- Drives an angle encoder from the turning hub of a robot's end face, and sits between that hub and a worm wheel.
- The encoder must turn exactly once for each quarter turn of the hub. Its pulley has 18 grooves, for a GT2 belt of 2 mm pitch, 3 mm wide.
- Hub: a recess 42 mm across and 0.6 mm deep. Its flange is 47.4 mm across.
- Worm wheel: the same recess, in a boss 45 mm across that stands 0.3 mm proud of its teeth, which are 49.6 mm across.
- Three M2 screws, on a 38.1 mm circle, run from the wheel through the pulley into the hub. They carry 0.58 N m and must clamp solidly.
- A 32.4 mm opening through the middle stays clear.
- Made for 100 products a year, two in each.

One encoder turn for each quarter turn means 4 x 18 = 72 grooves. At 2 mm pitch that gives a 45.8 mm pitch diameter, which leaves room inside for the screws and the 32.4 mm opening.

The toothed part is 3.2 mm wide for the 3 mm belt. It needs no flanges of its own, because the hub's flange on one side and the wheel on the other stand higher than the belt's back.

Each face has a spigot, 41.95 mm across and 0.6 mm high, which centres the hub and the wheel on each other. The spigots are as high as the recesses are deep. The screws pass through them in 2.2 mm holes, so they clamp through solid material and don't bend the faces.

Belt load is slight, so acetal is enough. The teeth are milled together with the bore and one spigot, which keeps them concentric. The other spigot follows in soft jaws.

The model, in build123d:

```python
"""Hub pulley."""

import math
from build123d import *

BORE = 32.4  # the opening through the middle
PLAY = 0.05  # of the spigots in their recesses, on the diameter
CLEAR = {1.6: 1.8, 2: 2.2, 2.5: 2.7, 3: 3.4}


def ring_of(radius, count, start=0):
    return [(radius * math.cos(math.radians(start + 360 * k / count)), radius * math.sin(math.radians(start + 360 * k / count))) for k in range(count)]


HUB_SCREW_R = 19.05
WHEEL_SCREWS = ring_of(HUB_SCREW_R, 3)
SPIGOT_D = 42
SPIGOT_L = 0.6
PULLEY_W = 3.2
BELT_PITCH = 2
BELT_LINE = 0.254
HUB_TEETH = 72
GROOVE_D = 1.2
GROOVE_DEPTH = 0.76
BELT_ANGLE = -38.5
UP, DOWN = (Align.CENTER, Align.CENTER, Align.MIN), (Align.CENTER, Align.CENTER, Align.MAX)


def level(z):
    return Plane.XY.offset(z)


def drill(face, points, d, depth, sink=0):
    """Holes from a face inward, with a 90 degree countersink."""
    with Locations(face), Locations(*points):
        Cylinder(d / 2, depth, align=DOWN, mode=Mode.SUBTRACT)
        if sink:
            Cone(d / 2, sink / 2, (sink - d) / 2, align=DOWN, mode=Mode.SUBTRACT)


def pitch_radius(teeth):
    return teeth * BELT_PITCH / (2 * math.pi)


def pulley_outline(teeth, start):
    tip = pitch_radius(teeth) - BELT_LINE
    with BuildSketch() as outline:
        Circle(tip)
        with PolarLocations(tip - GROOVE_DEPTH + GROOVE_D, teeth, start):
            SlotOverall(2 * GROOVE_D, GROOVE_D, mode=Mode.SUBTRACT)
    return outline.sketch


with BuildPart() as pulley:
    extrude(pulley_outline(HUB_TEETH, BELT_ANGLE), amount=PULLEY_W)
    with Locations((0, 0, -SPIGOT_L)):
        Cylinder((SPIGOT_D - PLAY) / 2, PULLEY_W + 2 * SPIGOT_L, align=UP)
    drill(level(PULLEY_W + SPIGOT_L), [(0, 0)], BORE, 2 * PULLEY_W)
    drill(level(PULLEY_W + SPIGOT_L), WHEEL_SCREWS, CLEAR[2], 2 * PULLEY_W)

result = pulley.part
```
